A seed hopper sits under a robot's roof and is filled from outside. Its cover has to close the hopper for good and lead seed in from the roof.

Work in the plane of the hopper's rim, which falls 23 degrees to the rear; y runs rearward along the slope. The rim reaches from y = -17.3 to 20.7 mm. It is 59 mm wide as far as y = 2 and narrows to 48 mm at the rear. Its walls are 1.6 mm thick. Inside, the funnel rises to the rim near the back.

The roof has a 19 mm hole over y = -4. There its inner face is about 13.7 mm above the rim. Along both side edges the roof's solar pockets come down to 1.4 mm above the rim, and rise 0.5 mm for each millimetre inward. A silicone plug for a 14 mm bore closes the filler from outside. Up to 70 °C; 20 a year.

The solar pockets decide the edges. A full 1.6 mm plate would touch them, so the sides are bevelled over 2 mm, down to 0.6 mm, which leaves 0.8 mm free.

A neck 18 mm across rises 12 mm from the plate, square to it. It ends 13.6 mm above the rim, just under the roof, and the plug reaches it through the 19 mm hole. The bore is 14 mm to suit the plug, with a 0.6 mm chamfer to start it.

Underneath, a lip 1 mm high drops in between the hopper's walls with 0.6 mm of play at the sides. It doesn't centre the lid along the slope: the lid can slide about 1.3 mm to the rear before the lip's ends meet the funnel, and the neck may stray only 0.5 mm from the middle of the roof's hole. So the lid must be set flush with the hopper's outer edges and taped there while the glue sets. The lip stops at y = 12 mm, where the funnel comes up to the rim. Nothing inside needs access through the lid, so glue saves screws and their room.

I print it in ASA, standing on its front edge, with a brim and with support under the neck, which starts in mid-air about 4 mm above the bed.

The model, in CadQuery:

```python
"""Hopper lid. It lies flat; on the hopper it slopes like the roof, and its lip drops in between the walls."""

import math
import cadquery as cq

POCKET_R = 14
SEED_SWING = 70
POCKET_Y = POCKET_R * math.sin(math.radians(SEED_SWING / 2))
HOPPER_SIDE = [(29.5, -24), (29.5, -6), (24, 11)]
HOPPER_WALL = 1.6
HOPPER_SLOPE = 23
LID_T = 1.6
LID_BEVEL_W, LID_BEVEL_H = 2, 1  # the lid's sides clear the shell's solar seats
NECK_D = 18
NECK_BORE = 14
NECK_H = 12
FILLER_Y = -12
SIDES = (-1, 1)


def both_sides(side):
    """A closed outline from its half on +x."""
    return [*side, *((-x, y) for x, y in reversed(side))]


slope = math.radians(HOPPER_SLOPE)
outline = cq.Wire.makePolygon(
    [cq.Vector(x, y) for x, y in both_sides([(x, (y + POCKET_Y) / math.cos(slope)) for x, y in HOPPER_SIDE])],
    close=True,
)
lid = cq.Workplane("XY").add(outline).toPending().extrude(LID_T)

# bevels
for s in SIDES:
    x = s * HOPPER_SIDE[0][0]
    bevel = (
        cq.Workplane("XZ")
        .polyline([(x, LID_T), (x - s * LID_BEVEL_W, LID_T), (x, LID_T - LID_BEVEL_H)])
        .close()
        .extrude(outline.BoundingBox().ylen, both=True)
    )
    lid = lid.cut(bevel)

lip = (
    cq.Sketch()
    .face(outline.offset2D(-HOPPER_WALL - 0.6)[0])
    .face(outline.offset2D(-2 * HOPPER_WALL - 0.6)[0], mode="s")
    .push([(0, 12 + 50)])
    .rect(100, 100, mode="s")  # it ends where the funnel rises to the lid
    .reset()
    .faces()
    .val()
)
lid = lid.union(
    cq.Workplane(obj=cq.Solid.extrudeLinear(lip, cq.Vector(0, math.sin(slope), -math.cos(slope))))
)

filler = cq.Workplane("XY", origin=(0, FILLER_Y + POCKET_Y, 0))
lid = (
    lid.union(filler.circle(NECK_D / 2).extrude(LID_T + NECK_H))
    .cut(filler.circle(NECK_BORE / 2).extrude(2 * NECK_H, both=True))
    .faces(">Z")
    .edges(cq.selectors.RadiusNthSelector(0))
    .chamfer(0.6)
)

result = lid
```
